A small tracked carrier has a dry electrics room in its welded steel hull. A removable wall closes the room's front, and two cross rails hold that wall, one at its foot and one at its head.

- Each rail spans 320 mm between the hull's side rails, whose inner faces are 40 mm high. The lower rail is level with them; the upper one lies 10 mm lower than the side rails beside it, to leave room for a gasket and its seat.
- The wall lies flat on the rail's front face. Its M5 screws sit 120 mm either side of the middle, and its edge runs 12 mm past them.
- The electrics stand behind the rail before the wall goes on, so nobody can hold a nut there.
- The upper rail also carries a flat gasket seat, a strip of 3 mm steel 15 mm wide, on its top. The strip's rear edge stands 1 mm behind the rail.
- Wall and leads weigh about 3 kg; allow 3 g, or 90 N.
- Rain and mud reach the front.
- 400 a year.

Both positions ask for a flat front face and threads that work from one side, and the upper one also for a flat top. One rail serves both. It is mild steel tube, 40 x 20 x 2 mm, sawn square to 320 mm, so it welds straight on to the side rails. The upper one meets them over 30 mm of its height, which is ample for 90 N; the lowest 10 mm of its ends stay open.

The 40 mm side faces forward and leaves room for the screw line and the wall's 12 mm edge. The 20 mm top is flat for only 14 mm between its rounded corners, but the gasket strip is stiff enough to bridge that: it bears on 11 mm of the flat and stands 1 mm over the rear face, where it is welded from below. Strength hardly matters: 90 N in the middle gives 7.2 N m, about 5 MPa across the tube's thin way.

Two 7 mm holes, 240 mm apart, go through the front wall only and take M5 rivet nuts, which need no access from behind. Until then they also vent the lower rail, whose ends are closed by the welds.

CAD program (build123d, mm):

```python
"""Wall rail."""

from build123d import *

BASE = (Align.CENTER, Align.CENTER, Align.MIN)
RAIL = (20, 40, 2, 3)  # rectangular tube: width, height, wall, corner radius
RAIL_W = RAIL[0]
RIVET_NUT = {4: (6, 10), 5: (7, 12), 6: (9, 14)}  # hole, length
HULL_W = 360
BAY_W = HULL_W - 2 * RAIL_W
WALL_BOLTS = 240


def tube_section(stock):
    """A rectangular tube's section, across X."""
    width, height, wall, corner = stock
    with BuildSketch(Plane.YZ) as section:
        RectangleRounded(width, height, corner)
        RectangleRounded(width - 2 * wall, height - 2 * wall, corner - wall, mode=Mode.SUBTRACT)
    return section.sketch


with BuildPart() as rail:
    extrude(tube_section(RAIL), BAY_W / 2, both=True)
    with Locations(Rot(-90, 0, 0)), GridLocations(WALL_BOLTS, 0, 2, 1):
        Cylinder(RIVET_NUT[5][0] / 2, RAIL_W, align=BASE, mode=Mode.SUBTRACT)

result = rail.part
```
